- Seals a removable plate under a loader's hull against sand and splashed water. The pump stands on this plate.
- Datum: the centre of the floor's opening, which is 182 mm long and 488 mm wide with 12 mm corner radii.
- The plate laps the floor by 30 mm along the two long edges and by 15 mm at the two short ends. Its corners have a 15 mm radius.
- Ten M8 bolts: five in each long lap, 106 mm from the centre and 114 mm apart. Each carries a steel spacer washer, 14 mm across and 2 mm thick, that sets the gap.
- Plate and pump weigh about 35 kg, and shake.
- -10 to 55 °C, some oil drips.
- 40 a year.

The washers carry the bolts' force, so the gasket only has to fill a fixed 2 mm gap. Closed-cell nitrile foam (NBR/PVC) 3 mm thick is squeezed by a third. That closes small waves in welded plate, and the foam can't be crushed by overtightening. EPDM foam would swell in the oil that drips from the pump onto this plate; nitrile withstands it. A gasket that a leak has soaked and swollen must still be replaced.

The frame is cut in one piece, 242 × 518 mm outside, with no joints to leak. Ten 14 mm holes hold the spacer washers, which stay in place while the heavy plate is offered up from below. In the 30 mm strips each hole leaves 8 mm of foam on either side.

The short ends have no bolts and are only 15 mm wide, so they rely on the stiffness of the plate.

A plotter's knife cuts it straight from sheet, as a laser would drive hydrogen chloride out of the PVC; forty a year don't pay for a cutting die.

The part in OpenSCAD (millimetres):

```openscad
// Belly gasket. The centre of the floor's opening lies at x = -457, y = 44; x points to the loader's rear, y to its right, and z up from the plate's upper face.

$fn = 96;

SIDES = [-1, 1]; // front, rear
GASKET_T = 3;
SPACER = 14;
BELLY = [-457, 44]; // the pump set hangs in this opening of the floor, and its hoses follow it down
BELLY_L = 182;
BELLY_W = 488;
BELLY_RIM = 30;
BELLY_SCREWS = [for (side = SIDES, y = [-228:114:228]) BELLY + [side * (BELLY_L + BELLY_RIM) / 2, y]];

module rounded(at, width, height, radius) {
    translate(at)
        offset(r = radius)
            square([width - 2 * radius, height - 2 * radius], center = true);
}

linear_extrude(GASKET_T)
    difference() {
        rounded(BELLY, BELLY_L + 2 * BELLY_RIM, BELLY_W + BELLY_RIM, 15);
        rounded(BELLY, BELLY_L, BELLY_W, 12);
        for (at = BELLY_SCREWS)
            translate(at)
                circle(d = SPACER);
    }
```
